A centrifuge rotor's lid is held by a central M6 bolt, which the user first runs in by finger against about 20 N mm of thread friction and then tightens with a 10 mm hex socket, up to 18 mm across outside. This part is the finger grip, and it also lifts the lid.

It is clamped between the bolt's head, 10 mm across flats and 4 mm high with a 0.4 mm fillet under it, and the end of an 8.2 mm sleeve 4.5 mm lower. From that lower plane it also presses a plastic washer, 15 mm across with an 8.4 mm bore, with 0.8 kN. It turns in a dish with a 36 mm floor. Wet gloves, ethanol and 121 °C steam are normal, and 800 are made a year.

The grip and the wrench need the same spot, so the knob is a cup round the bolt's head. The cup is 20.5 mm across and 5.5 mm deep: an 18 mm socket goes in, and the head sits 1.5 mm below the rim, away from the fingers.

At 25 mm across, 20 N mm takes only 20 / 12.5 = 1.6 N at the fingertips, and 5.5 mm stays free to the edge of the dish floor. Eighty straight grooves, 0.3 mm deep, give wet gloves a hold, and the rim is rounded to 1.5 mm.

The web under the head is 4.5 mm thick. Its 6.2 mm hole has a 0.5 mm chamfer on top, so the head seats flat and not on its fillet. The flat underside covers the whole washer.

It is turned from 303 bar, with the underside cut in a second chucking, and passivated against steam and ethanol.

The model, in FreeCAD:

```python
"""Knob. z = 0 on the face that presses the lid."""

import math

import FreeCAD as App
import Part
from FreeCAD import Vector

EDGE = 0.5
CLEAR_D = 6.2
KNOB_D, KNOB_H, CUP_D, CUP_H, CUP_FILLET = 25, 10, 20.5, 5.5, 0.8
KNURLS, KNURL_DEPTH, KNOB_EDGE, KNOB_ROUND = 80, 0.3, 1, 1.5

clear_r, knob_r, cup_r = CLEAR_D / 2, KNOB_D / 2, CUP_D / 2
floor_z = KNOB_H - CUP_H
bulge = 1 - math.sqrt(0.5)  # from a corner to the middle of its fillet, along each axis, per radius

# half section, from the bore around the outside to the cup
p1 = Vector(clear_r, 0, 0)
p2 = Vector(knob_r - KNOB_EDGE, 0, 0)
p3 = Vector(knob_r, 0, KNOB_EDGE)
p4 = Vector(knob_r, 0, KNOB_H - KNOB_ROUND)
p5 = Vector(knob_r - KNOB_ROUND * bulge, 0, KNOB_H - KNOB_ROUND * bulge)
p6 = Vector(knob_r - KNOB_ROUND, 0, KNOB_H)
p7 = Vector(cup_r + EDGE, 0, KNOB_H)
p8 = Vector(cup_r, 0, KNOB_H - EDGE)
p9 = Vector(cup_r, 0, floor_z + CUP_FILLET)
p10 = Vector(cup_r - CUP_FILLET * bulge, 0, floor_z + CUP_FILLET * bulge)
p11 = Vector(cup_r - CUP_FILLET, 0, floor_z)
p12 = Vector(clear_r + EDGE, 0, floor_z)
p13 = Vector(clear_r, 0, floor_z - EDGE)

half = Part.Wire([
    Part.makeLine(p1, p2),
    Part.makeLine(p2, p3),
    Part.makeLine(p3, p4),
    Part.Arc(p4, p5, p6).toShape(),
    Part.makeLine(p6, p7),
    Part.makeLine(p7, p8),
    Part.makeLine(p8, p9),
    Part.Arc(p9, p10, p11).toShape(),
    Part.makeLine(p11, p12),
    Part.makeLine(p12, p13),
    Part.makeLine(p13, p1),
])
knob = Part.Face(half).revolve(Vector(0, 0, 0), Vector(0, 0, 1), 360)

# straight knurl
diamond = Part.makePolygon([
    Vector(knob_r + KNURL_DEPTH, 0, 0),
    Vector(knob_r, KNURL_DEPTH, 0),
    Vector(knob_r - KNURL_DEPTH, 0, 0),
    Vector(knob_r, -KNURL_DEPTH, 0),
    Vector(knob_r + KNURL_DEPTH, 0, 0),
])
groove = Part.Face(diamond).extrude(Vector(0, 0, KNOB_H))
grooves = [groove.rotated(Vector(0, 0, 0), Vector(0, 0, 1), (i + 0.5) * 360 / KNURLS)
           for i in range(KNURLS)]
knob = knob.cut(grooves).removeSplitter()

result = knob
Part.show(result)
```
